This wheel links a worm gear motor to a transfer switch's selector cam, and lets go for hand operation. Depths count from the deck, with the clutch engaged.
- Mesh with a pinion of 18 teeth, module 1, at 44 centres and depth 5 to 16.5; ratio 18:70.
- Slide on a 7.96 steel shaft.
- Engage four 5.2 holes at radius 10.8 in the cam. Their rear face is at 38.5, in a recess of 31.6 diameter that begins at 29.5.
- House a spring of 15 outside and 13.2 inside diameter, 29.1 long from a washer at 6.4.
- A 4 mm rod at radius 27.3, ending at 16.8, pushes the wheel back by 2.6 to 3.0.
- Stay within radius 37. Screw ends reach depth 5.6 inside radius 30.
- The worm can't be driven backward, so a forced handle puts 4.5 N m through teeth and clutch.
- 6,000 cycles without regreasing; 20,000 a year.

Acetal slides well on steel with little grease, and moulding makes teeth, spring cup and clutch dogs in one piece. The plastic enters through the middle, so it reaches all 70 teeth evenly. Reaming the bore to 8.1 then removes the gate.

The teeth are 8 wide. At 4.5 N m they carry 4500/35 = 129 N, or about 37 MPa at the root with a form factor of 0.43.

The rod pushes 27.3 off centre and tries to tilt the wheel. A bore 28 long prevents jamming, which would need a friction of 28/(2 × 27.3) = 0.51. The spring sits round this sleeve, inside a cup of 27 diameter that enters the cam's recess.

Four dogs of 4.2 have 0.5 of play all round in their holes, and chamfered ends to find them. They are 2 long, so a stroke of 2.6 frees them by a nominal 0.6. The wheel is hollow behind, which keeps its web clear of the screw ends when it moves back.

The model, in CadQuery:

```python
"""Clutch wheel."""

import math
import cadquery as cq

DRAFT = 0.5
BLEND, ROOT = 0.8, 0.5  # radii of a moulding's inside corners, and at the foot of its ribs and bosses
MODULE = 1
WHEEL_TEETH = 70
BACKLASH = 0.1
WHEEL_Z, WHEEL_T, WHEEL_CUP_D, WHEEL_SLEEVE_Z = 8.5, 8, 27, 10.5
WHEEL_WEB, WHEEL_WALL, WHEEL_SLEEVE_D, WHEEL_BORE, WHEEL_CORE_D = 3, 2.5, 12.4, 8.1, 7.6  # the bore is cored, and reamed to take out the central gate
DOG_D = 4.2
DOG_R = 10.8
DOG_L = 2
DOG_LEAD = 0.5
SELECTOR_Z = 29.5
SELECTOR_T = 12
SELECTOR_WEB = 3
SELECTOR_FACE = SELECTOR_Z + SELECTOR_T


def polar(radius, angle):
    return radius * math.cos(math.radians(angle)), radius * math.sin(math.radians(angle))


DOGS = [polar(DOG_R, 45 + 90 * k) for k in range(4)]


def boss(diameter, start, end, draft=DRAFT):
    """A circle on the Z axis, extruded from start to end, forward or backward."""
    return cq.Workplane("XY", origin=(0, 0, start)).circle(diameter / 2).extrude(end - start, taper=draft)


def foot(diameter, z):
    """Picks the circular edge of this diameter at height z."""
    return lambda e: e.geomType() == "CIRCLE" and abs(e.radius() - diameter / 2) < 0.01 and abs(e.Center().z - z) < 0.01


def gear_outline(teeth, z):
    """Involute spur gear, 20 degrees, with a tooth on +X."""
    pitch = MODULE * teeth / 2
    base, root, tip = polar(pitch, 20)[0], pitch - 1.25 * MODULE, pitch + MODULE

    def half_tooth(radius):
        rolled = [math.acos(min(1, base / r)) for r in (pitch, radius)]
        return math.degrees((math.pi * MODULE / 2 - BACKLASH) / (2 * pitch) + math.tan(rolled[0]) - rolled[0] - math.tan(rolled[1]) + rolled[1])

    outline = cq.Workplane("XY", origin=(0, 0, z)).moveTo(*polar(root, -half_tooth(root)))
    for k in range(teeth):
        at = 360 * k / teeth
        outline = (
            outline
            .threePointArc(polar(pitch, at - half_tooth(pitch)), polar(tip, at - half_tooth(tip)))
            .threePointArc(polar(tip, at), polar(tip, at + half_tooth(tip)))
            .threePointArc(polar(pitch, at + half_tooth(pitch)), polar(root, at + half_tooth(root)))
            .lineTo(*polar(root, at + 360 / teeth - half_tooth(root)))
        )
    return outline.close()


finished = True

face, top = WHEEL_Z + WHEEL_T, SELECTOR_FACE - SELECTOR_WEB

recess = boss(MODULE * (WHEEL_TEETH - 2.5) - 2 * WHEEL_WEB, WHEEL_Z, face - WHEEL_WEB).faces(">Z").edges().fillet(BLEND)
cup = boss(WHEEL_CUP_D - 2 * WHEEL_WALL, face - WHEEL_WEB, top - WHEEL_WEB).faces(">Z").edges().fillet(BLEND)
dogs = (
    cq.Workplane("XY", origin=(0, 0, top))
    .pushPoints(DOGS)
    .circle(DOG_D / 2)
    .extrude(DOG_L)
    .faces(">Z")
    .edges()
    .chamfer(DOG_LEAD)
)

wheel = gear_outline(WHEEL_TEETH, WHEEL_Z).extrude(WHEEL_T).cut(recess)
wheel = wheel.union(boss(WHEEL_CUP_D, face, top))
wheel = wheel.edges().filter(foot(WHEEL_CUP_D, face)).fillet(2 * BLEND)
wheel = wheel.cut(cup)
wheel = wheel.union(boss(WHEEL_SLEEVE_D, top - WHEEL_WEB, WHEEL_SLEEVE_Z))
wheel = wheel.edges().filter(foot(WHEEL_SLEEVE_D, top - WHEEL_WEB)).fillet(ROOT)
wheel = wheel.union(dogs)
wheel = wheel.cut(boss(WHEEL_CORE_D, WHEEL_SLEEVE_Z, top))
if finished:
    wheel = wheel.cut(boss(WHEEL_BORE, WHEEL_SLEEVE_Z, top, draft=0))

result = wheel
```
